- Fills the short bay of a work platform's cage between a gate post and a corner post, and braces the gate post.
- Both posts are 30 x 30 mm square tube, and their facing sides are 363 mm apart. The rungs lie in the posts' plane, with their middles 25, 332 and 648 mm above the floor plate.
- A person may push on a rung, with 500 N at its middle in any direction, or stand on it, with 1000 N at its middle.
- When someone falls against the gate, the rung passes up to 390 N from the gate post to the corner post, square to the cage's face.
- No sharp edges, since hands hold it.
- There are two such bays with three rungs each: 120 a year.

Bracing needs a rung that is stiff at its joints. I use 30 x 30 x 2 tube in S235, the posts' own width, so that its faces lie flush with theirs and the upper two rungs can be welded all round.

Passing 390 N across the bay bends it in an S, with 390 N x 363 mm / 2 = 71 N m at each end. On a section modulus of 1.87 cm³ that is 38 MPa. A 1000 N foot at the middle gives 49 MPa. A flat bar would carry the foot but bend easily square to the cage, just where the gate post needs help.

Both ends are sawn square to 363 mm. The posts close them, so there are no caps and no open tube. The tube's rounded corners suit a hand.

The lowest rung has only 10 mm under it, too little for a welding torch, so it is welded on top and on both sides. The two side welds alone carry the 71 N m: 2.5 kN each, or 42 MPa on a throat of 2 mm and a length of 30 mm.

The part in FreeCAD (millimetres):

```python
"""Front rung."""

import FreeCAD as App
import Part
from FreeCAD import Vector

PLATFORM_L = 1540
BAR = 30
CAGE = (BAR, BAR, 2)
CAGE_Y = (PLATFORM_L - BAR) / 2
GATE_W = 682
GATE_GAP = 6
GATE_POST_Y = GATE_W / 2 + GATE_GAP + BAR / 2


def rounded_bar(length, w, h, radius):
    """Bar along X, centred on the origin, with its long edges rounded."""
    bar = Part.makeBox(length, w, h, Vector(-length / 2, -w / 2, -h / 2))
    long_edges = [e for e in bar.Edges if e.BoundBox.XLength > length / 2]
    return bar.makeFillet(radius, long_edges)


section = CAGE
length = CAGE_Y - GATE_POST_Y - BAR

w, h, wall = section
outer = rounded_bar(length, w, h, 1.5 * wall)
inner = rounded_bar(length, w - 2 * wall, h - 2 * wall, 0.5 * wall)

result = outer.cut(inner)
Part.show(result)
```
